Five openings in a cabinet's welded frame need removable covers, 300 a year. Some close an extracted gas bay, others mains gear, so opening one must take a tool.

- Opening: 540 mm wide, 255 mm high. Posts and rails may each stand 1 mm out of place. Datum: the opening's centre.
- At each side a steel strip, 22 mm wide and 4 mm thick, backs the cover. Its front is 1.7 mm inside the frame's outer face. It reaches from 80 mm below the datum to 118.5 mm above. Its height under the rail above is held within 1 mm.
- Each strip has M4 threads 259 mm from the middle, 12 and 111 mm above the datum. The threads are free of paint, and the frame is earthed. A metal cover must be earthed to it.
- The cover must not stand proud of the frame.
- With its screws out it must stay up by itself until someone lifts it away.
- Behind one opening, knobs come to 10 mm from the frame's outer face, starting 17.5 mm below the opening's top edge.

A cover that drops when its last screw comes out is a nuisance. This one hangs by its top edge, which is folded back 18 mm and then down 7 mm behind the side strips.

Screwed on, the hook ends 0.5 mm above the strips. Without screws the cover sinks 5 mm onto the rail below, and the hook then reaches 4.5 mm down behind them. A 5 mm lift frees it. The short hook still ends above the knobs.

The hook's drop suits the worst frame. A strip may stand 1 mm too near the rail above. That leaves 8 mm over it, and paint takes some 0.3 mm of that, so a hook of 8 mm would jam. One of 7.5 mm would have 0.2 mm to spare, which the fold's own error can use up. At 7 mm the hook passes with 0.7 mm to spare.

The foot stands 5 mm above the rail, because rails and strips out of place can take 3 mm of that. The cover then still sinks 2 mm, and the hook 1.5 mm behind the strips. With a gap of 3 mm it wouldn't sink at all.

The sheet is 1.2 mm DC01, laser-cut, folded and powder coated. It lies 0.5 mm inside the frame's face. At 537 mm wide it has 1.5 mm of gap a side. Four slots of 7 x 4.5 mm let it move sideways to suit posts that are out of place. One of the four screws gets a serrated lock washer, whose teeth cut through the coat and earth the cover to the frame.

The lower screws sit above the middle, so 134.5 mm of sheet hangs below them. A 12 mm flange stiffens that edge.

The part in CadQuery (millimetres):

```python
"""Cover, drawn on its back about the opening's centre: Y is up in the frame, Z points out of it, and the sheet's outer face is at Z = 0."""

import cadquery as cq

SIDES = (-1, 1)
CLEAR = {3: 3.4, 4: 4.5, 5: 5.5, 6: 6.6, 16: 17.5}
CABINET = 600
BASE_Z = 100
MID_Z = 400
TUBE = 30
SPAN = CABINET - 2 * TUBE
GAP = 1.5
PANEL_W = SPAN - 2 * GAP
OPENING_H = MID_Z - BASE_Z - 1.5 * TUBE
COVER_T = 1.2
COVER_LIP = 12
COVER_SCREW_X, COVER_SCREW_Z = 259, (12, 111)
COVER_SLOT, COVER_FOOT_GAP = 7, 5  # they take up the play of the posts and of the rails
COVER_HOOK = (18, 7)  # it must pass over a strip that stands 1 mm too near the rail above

COVER_SCREWS = [(s * COVER_SCREW_X, z) for s in SIDES for z in COVER_SCREW_Z]

top, foot, (reach, drop) = OPENING_H / 2 - GAP, COVER_FOOT_GAP - OPENING_H / 2, COVER_HOOK
t, r = COVER_T, 2 * COVER_T  # inner and outer bend radius

cover = (
    cq.Workplane("YZ")
    # outside of the sheet, from the hook to the foot
    .moveTo(top - drop, -reach)
    .lineTo(top - r, -reach)
    .tangentArcPoint((r, r))
    .lineTo(top, -r)
    .tangentArcPoint((-r, r))
    .lineTo(foot + r, 0)
    .tangentArcPoint((-r, -r))
    .lineTo(foot, -COVER_LIP)
    # and back along the inside
    .lineTo(foot + t, -COVER_LIP)
    .lineTo(foot + t, -r)
    .tangentArcPoint((t, t))
    .lineTo(top - r, -t)
    .tangentArcPoint((t, -t))
    .lineTo(top - t, r - reach)
    .tangentArcPoint((-t, -t))
    .lineTo(top - drop, t - reach)
    .close()
    .extrude(PANEL_W / 2, both=True)
)
slots = cq.Workplane("XY").pushPoints(COVER_SCREWS).slot2D(COVER_SLOT, CLEAR[4]).extrude(-COVER_T)

result = cover.cut(slots)
```
